The shell of a garden robot has a gap in its tail that needs a closing piece. Coordinates in mm from the ground under the axle, y forward.

In plan the tail runs through (0, -144), (±95, -142) and (±152, -125), leaning in by 1.3 degrees. The shell's wall is 3 thick. Seen from behind, the gap's corners are x ±80 at height 146, ±94 at 125, ±132 at 124.5, and ±155.5 at 86, where it is open below. Two bosses for 3.9 mm thread-forming screws face down at (±60, -131), height 140.5.

A carrying handle on the chassis, 142 wide and up to height 91.5, needs the middle free for a hand. The shell shifts 8 mm each way past it. The drive wheels, 200 across on an axle at height 100, stand inside the shell at x ±126 to ±160. Bumps at the tail reach 30 N. Sun and hose; 30,000 a year.

It shows, and it sits in the sun, so it is ASA with a 3 mm wall like the shell round it. It follows the gap with about 0.4 mm of air along the edge.

The middle is cut away up to height 119. At the handle's top the opening is 168 mm wide, which leaves 5 mm each side after the full shift. Toward its foot the face curls inward, 4 mm at height 96, and shallow panels 0.9 deep decorate it. At its outer ends the foot, at height 89, reaches forward to about y -111.5, and the wheels' cleats reach back to -99.4, so the full shift of 8 mm leaves 4 mm of air. With a curl of 6 mm the foot would reach -107.5 and leave none.

Two tabs, 2.8 thick, are screwed up against the bosses. The outer ends are far from these screws, so at x ±113 a tongue reaches up behind the shell's wall and keeps each end from standing off.

Nothing on the strip itself keeps an end from being pushed in. A bump of 30 N at x 130 acts 70 mm from the nearer screw, which makes 2.1 N m. The strip between the screws is 26 high and at most 3 thick, so it would see 54 MPa, and ASA yields at about 45; the end would swing into the wheel even before that. So the shell's designer is asked for a rib behind each end, at x ±125, 2 thick and 10 deep, which runs 15 mm up the shell's wall and hangs 12 mm below its edge, 0.3 mm off the strip. That bump loads the rib with 32 N, or 12 MPa. A bump at the strip's foot levers against the tongue and loads the rib with 78 N, or 28 MPa; a flat lug, 8 wide and 3 thick, would see 78 MPa. The strip's back is smooth there and the tongue ends at x ±121.5, so the strip still slides up into place.

The mould opens to the rear. The screw holes are slots open to the front, so they need no slide.

CAD program (CadQuery, mm):

```python
"""Tail strip."""

import math
import cadquery as cq

WALL = 3
FINE = 0.6  # degrees: on ribs and in bores
CLEAR = 4.3
SIDE_X, SIDE_DRAFT = 174, 1.3  # the flat band round each wheel arch
SKIRT_Z, TAIL_Z = 54, 86  # lower edges
TAIL = [(152, -125), (130, -135), (95, -142), (50, -144), (0, -144)]
TAIL_CORNER = (SIDE_X, -110)
STRIP_TOP = [(155.5, TAIL_Z, 1), (132, 124.5, 9), (94, 125, 2), (80, 146, 9)]  # x, z
STRIP_LOW = [(88, TAIL_Z, 1), (65, 119, 9)]
STRIP_TUCK = [(80, 13), (96, 4), (114, 0.4), (132, -0.4), (152, -0.4)]  # height, how far its face lies inside the tail
STRIP_FOOT, PANEL_DEEP = 89, 0.9
PANELS = [
    [(18, 123), (46, 123), (46, 141), (18, 141)],
    [(53, 123), (67, 123), (88, 93), (104, 93), (78, 141), (53, 141)],
    [(113, 93), (145, 93), (129, 119), (99, 119)],
]
MID_PANEL, SIDE_PLATE = (12, 123, 141), [(117, 97), (138, 97), (127, 115), (106, 115)]
STRIP_SCREW, STRIP_TAB, TONGUE = (60, -131, 140.5), 2.8, (113, -133.4, 124, 11)


def tan(degrees):
    return math.tan(math.radians(degrees))


def both(half):
    """Half a line or outline, with its mirror image."""
    return [*half, *((-p[0], *p[1:]) for p in half[::-1] if p[0])]


def oblong(w, l, r, at=(0, 0)):
    return [(at[0] + a * w / 2, at[1] + b * l / 2, r) for a, b in ((1, -1), (1, 1), (-1, 1), (-1, -1))]


def outline(corners, grow=0, z=0):
    """A polygon with rounded corners, grown by so much all round."""
    points = [cq.Vector(c[0], c[1], z) for c in corners]
    turn = math.copysign(1, sum(a.cross(b).z for a, b in zip(points, points[1:] + points[:1])))
    ends = []
    for k, (corner, p) in enumerate(zip(corners, points)):
        a = (p - points[k - 1]).normalized()
        b = (points[(k + 1) % len(points)] - p).normalized()
        bend = math.atan2(a.cross(b).z, a.dot(b))
        side = math.copysign(1, bend * turn)
        out = (a + b).cross(cq.Vector(0, 0, turn)).normalized()
        p = p + out * (grow / math.cos(bend / 2))
        if len(corner) > 2:
            r = max(corner[2] + grow * side, 0.3)
            reach, sag = r * abs(math.tan(bend / 2)), r * (1 / math.cos(bend / 2) - 1)
            ends.append((p - a * reach, p - out * (sag * side), p + b * reach))
        else:
            ends.append((p,))
    edges = []
    for here, after in zip(ends, ends[1:] + ends[:1]):
        if len(here) > 1:
            edges.append(cq.Edge.makeThreePointArc(*here))
        edges.append(cq.Edge.makeLine(here[-1], after[0]))
    return cq.Wire.assembleEdges(edges)


def block(corners, z0, z1, draft, grow=0):
    """An outline drawn from z0 to z1, narrowing on its way by the draft."""
    rings = [outline(corners, grow, z0), outline(corners, grow - abs(z1 - z0) * tan(draft), z1)]
    return cq.Workplane(obj=cq.Solid.makeLoft(rings, True))


def along_y(shape):
    """Turns what was drawn from (x, z) outlines, with its z running to the rear."""
    return shape.rotate((0, 0, 0), (1, 0, 0), 90)


def prisms(outlines, start, end):
    """Sharp-cornered (x, z) outlines, drawn to the rear."""
    plan = cq.Workplane("XZ").workplane(offset=start)
    for points in outlines:
        plan = plan.polyline(points).close()
    return plan.extrude(end - start)


def tail_line(z, inset):
    """The tail's smooth line at a height, moved inwards."""
    inset += (z - SKIRT_Z) * tan(SIDE_DRAFT)
    tail = [cq.Vector(x, y, z) for x, y in both([TAIL_CORNER, *TAIL])[::-1]]
    x, y = SIDE_X - inset, TAIL_CORNER[1] + inset / 2
    points, steps = [cq.Vector(-x, y, z)], [0]
    for a, p, b in zip(tail, tail[1:], tail[2:]):
        before, after = p - a, b - p
        way = (before * (1 / before.Length ** 2) + after * (1 / after.Length ** 2)).normalized()
        points.append(p + cq.Vector(-way.y, way.x, 0) * inset)
    points.append(cq.Vector(x, y, z))
    # splines that are lofted together share the parameters of one set of points
    for a, b in zip(tail, tail[1:]):
        steps.append(steps[-1] + (b - a).Length)
    return cq.Edge.makeSpline(points, parameters=steps)


def strip_body(inset):
    rings = []
    for z, tuck in STRIP_TUCK:
        line = tail_line(z, tuck + inset * (1.2 if tuck > 1 else 1))
        start, end = line.startPoint(), line.endPoint()
        way = [end, cq.Vector(end.x, -60 + inset, z), cq.Vector(start.x, -60 + inset, z), start]
        rings.append(cq.Wire.assembleEdges([line, *(cq.Edge.makeLine(a, b) for a, b in zip(way, way[1:]))]))
    return cq.Workplane(obj=cq.Solid.makeLoft(rings))


def strip_outline():
    x, z, _ = STRIP_TOP[0]
    lift = STRIP_FOOT - z
    right = [STRIP_LOW[1], (STRIP_LOW[0][0] - lift * 0.7, STRIP_FOOT, 1), (x - lift * 0.6, STRIP_FOOT, 1), *STRIP_TOP[1:]]
    return both(right)


half, low, high = MID_PANEL
panels = [both([(half, low), (half, high)]), *PANELS, *([(-x, z) for x, z in panel] for panel in PANELS)]
plates = [[(side * x, z) for x, z in SIDE_PLATE] for side in (1, -1)]
limit = along_y(block(strip_outline(), 95, 150, FINE, 0.1))
hollows = prisms(panels, 100, 150).cut(prisms(plates, 99, 151)).cut(strip_body(PANEL_DEEP))

strip = strip_body(0).intersect(limit).cut(strip_body(WALL)).cut(hollows)

x, y, z = STRIP_SCREW
tongue_x, tongue_y, tongue_z, angle = TONGUE
slot = [(-CLEAR / 2, -CLEAR / 2, 2), (CLEAR / 2, -CLEAR / 2, 2), (CLEAR / 2 + 0.2, 8), (-CLEAR / 2 - 0.2, 8)]
for side in (1, -1):  # two screwed tabs, and two tongues behind the shell's wall
    tab = along_y(block(oblong(14, STRIP_TAB + 0.1, 0.5, (side * x, z - STRIP_TAB / 2)), 140.2, -y - 6, FINE))
    strip = strip.union(tab).cut(block(slot, 1, -4, 0).translate((side * x, y, z)))

    foot, blade = (
        cq.Workplane("XY", origin=(0, rear, -3))
        .box(24, 1.8 - rear, top + 3, centered=(True, False, False))
        .rotate((0, 0, 0), (0, 0, 1), side * angle)
        .translate((side * tongue_x, tongue_y, tongue_z))
        for rear, top in ((-2.6, 2), (0, 5))
    )
    sides = along_y(block(oblong(17, 30, 0.3, (side * tongue_x, tongue_z)), 140, 125, FINE))
    strip = strip.union(foot.intersect(limit).union(blade).intersect(sides))

result = strip
```
